Please design the outer cover of a rail cart's axle bearing. The same cover must fit all four housings, 160 a year.

Datum: the housing's outer face, 124 mm across, with four M8 threads on a 107 mm circle, 16 deep. The housing's bore is 85 H7. At the two held bearings a locating ring's face lies 7 mm inside the datum, and the cover must keep it there with a little play. At the two floating ones the bearing's face lies 9 mm inside and must stay free.

A lock nut 65 mm across turns inside, and the axle's end stands 7 mm out of the datum. Grease is fed through the middle by an M8 x 1 nipple with 5.5 mm of thread. Side thrust on a held bearing reaches 2.6 kN. Grit flies about outside.

One cover can serve both kinds of bearing if its spigot length is right. At 6.8 mm it leaves 0.2 mm to the locating ring, so the cover always seats on the housing. At a floating bearing the same spigot leaves 2.2 mm free.

The spigot is 84.9 across, to centre in the 85 bore. Inside, a 74 mm hollow clears the turning nut by 4.5 mm all round. Its floor is 10 mm beyond the datum, 3 mm past the axle's end.

The domed middle stands 18 mm out, so its wall is 8 mm thick and holds the nipple's full thread. The 8 mm rim takes four screws. Thrust puts 2.6 / 4 = 0.65 kN on each, which is little for an M8.

All faces but the holes are round, so it is turned from C45 bar in two set-ups, then drilled and tapped. At 160 a year that needs no pattern.

The part in CadQuery (millimetres):

```python
"""Bearing cap."""

import cadquery as cq

M8_HOLE = 9
BEAM_X = 395
BEARING_OD = 85
BEARING_W = 23
BEARING_X = 390
RING_T = 2
HOUSING_D = 124
HOUSING_W = 54
CAP_T, CAP_DOME_D, CAP_DOME_H, CAP_BORE, CAP_PCD = 8, 86, 18, 74, 107
CAP_X = BEAM_X + HOUSING_W / 2
END_PLAY = 0.2  # so that the cap seats on the housing
CAP_SPIGOT = CAP_X - BEARING_X - BEARING_W - RING_T - END_PLAY

CAP_SPIGOT_R = BEARING_OD / 2 - 0.05

bore, dome, rim, floor = CAP_BORE / 2, CAP_DOME_D / 2, HOUSING_D / 2, CAP_DOME_H - CAP_T
cap = (
    cq.Workplane("XZ")
    .polyline([
        (0, floor),
        (bore, floor),
        (bore, -CAP_SPIGOT),
        (CAP_SPIGOT_R - 1, -CAP_SPIGOT),
        (CAP_SPIGOT_R, -CAP_SPIGOT + 1),
        (CAP_SPIGOT_R, 0),
        (rim, 0),
        (rim, CAP_T - 1),
        (rim - 1, CAP_T),
        (dome, CAP_T),
        (dome, CAP_DOME_H - 3),
        (dome - 3, CAP_DOME_H),
        (0, CAP_DOME_H),
    ])
    .close()
    .revolve(360, (0, 0), (0, 1))
    .faces(">Z")
    .workplane(origin=(0, 0, 0))
    .polarArray(CAP_PCD / 2, 45, 360, 4)
    .hole(M8_HOLE)
    .faces(">Z")
    .workplane(origin=(0, 0, 0))
    .hole(8)  # M8 x 1 for the grease nipple
)

result = cap
```
